- What it does: five soft keys in one piece, which also keep rain out of the space with the switches.
- Heights from the top face of the plate above; x and y in mm from that plate's middle.
- Plate above: 2.5 thick, with holes of 17 at (0, 5) and of 13 at (±24, -4) and (±24, 13).
- Clear hood below: its top is at -3.7. It has a well of 65 x 34, corners 5, centred on (0, 4.5). Round the well, 1.3 outside it, runs a groove 1.6 wide and 3 deep. The hood breathes through a membrane, so that cooling air does not pull the keys down.
- Room on the hood: 75.7 wide, from y = -17.8 to 30.7.
- Circuit board at -12, with a switch 5 tall under each key. The board is free at (±12, -8.5) and (±12, 17.5).
- Keys should be easy to find by touch. Pressing one must not work its neighbour.
- Outdoors for years. 20,000 a year.

Keys and seal in one piece call for a rubber that stays soft outdoors: liquid silicone, injected at the edge of the sheet.

The sheet is 75 x 44 and 1.2 mm thick, which just fills the space between plate and hood. Under it a skirt 2.0 mm wide sits in the 1.6 mm groove, squeezed by 20 percent, so water that runs down past a key stops there.

Each key is 0.5 mm smaller than its hole and stands 0.8 mm proud, with a rounded edge. A pip of 3.5 mm under each ends 0.4 mm above its switch, so a resting key does not press it.

Over the well the sheet would span 65 mm in one piece and sag as a whole under a finger. Four legs between the middle key and the outer ones therefore stand on the board, 0.2 mm longer than the gap.

The part in CadQuery (millimetres):

```python
"""Key mat. Five soft keys, each with a pip over its switch. Its skirt seals in the window's groove, 20 % squeezed. The keypad's top face is z = 0."""

import math
import cadquery as cq

KEYPAD_Z, KEYPAD_T = 237, 2.5
KEYS = [(0, 5, 17), (-24, -4, 13), (-24, 13, 13), (24, -4, 13), (24, 13, 13)]  # from the keypad's middle, diameter
KEY_PROUD = 0.8
PANEL_BOARD_Z, BOARD_T, KEY_SWITCH, KEY_GAP = 223.4, 1.6, 5, 0.4
PANEL_TOP = PANEL_BOARD_Z + BOARD_T
KEY_WELL, MAT_T, MAT_LEGS = (0, 4.5, 65, 34, 5), 1.2, [(12, -8.5), (12, 17.5)]


def lean(height, angle):
    return abs(height) * math.tan(math.radians(angle))


def both(places):
    """Each place on the left, then each on the right."""
    return [*places, *((-x, *rest) for x, *rest in places)]


def peg(x, y, diameter, z0, z1, angle=1):
    """A round post of that diameter at z0 that narrows toward z1 (widens, if the angle is negative)."""
    return cq.Solid.makeCone(
        diameter / 2,
        diameter / 2 - lean(z1 - z0, angle),
        abs(z1 - z0),
        cq.Vector(x, y, z0),
        cq.Vector(0, 0, math.copysign(1, z1 - z0)),
    )


def grown(plan, by):
    x, y, width, length, radius = plan
    return x, y, width + 2 * by, length + 2 * by, max(radius + by, 0.5)


def plate(plan, z0, z1):
    """A plumb rounded rectangle from z0 up to z1."""
    x, y, width, length, radius = plan
    return (
        cq.Workplane("XY", origin=(x, y, z0))
        .rect(width, length)
        .extrude(z1 - z0)
        .edges("|Z")
        .fillet(radius)
    )


def border(plan, inner, outer, z0, z1):
    """A plumb band round a plan, from inner to outer outside it."""
    return plate(grown(plan, outer), z0, z1).cut(plate(grown(plan, inner), z0, z1))


board, under = PANEL_TOP - KEYPAD_Z, -KEYPAD_T - MAT_T
mat = plate(grown(KEY_WELL, 5), under, under + MAT_T)
for x, y, size in KEYS:
    mat = mat.union(peg(x, y, size - 0.5, -KEYPAD_T, KEY_PROUD))
mat = mat.faces(">Z").edges().fillet(0.6)
mat = mat.union(border(KEY_WELL, 1.1, 3.1, under - 2, under))
for x, y, _ in KEYS:
    mat = mat.union(peg(x, y, 3.5, under, board + KEY_SWITCH + KEY_GAP))
for x, y in both(MAT_LEGS):
    mat = mat.union(peg(x, y, 3.5, under, board - 0.2))

result = mat
```
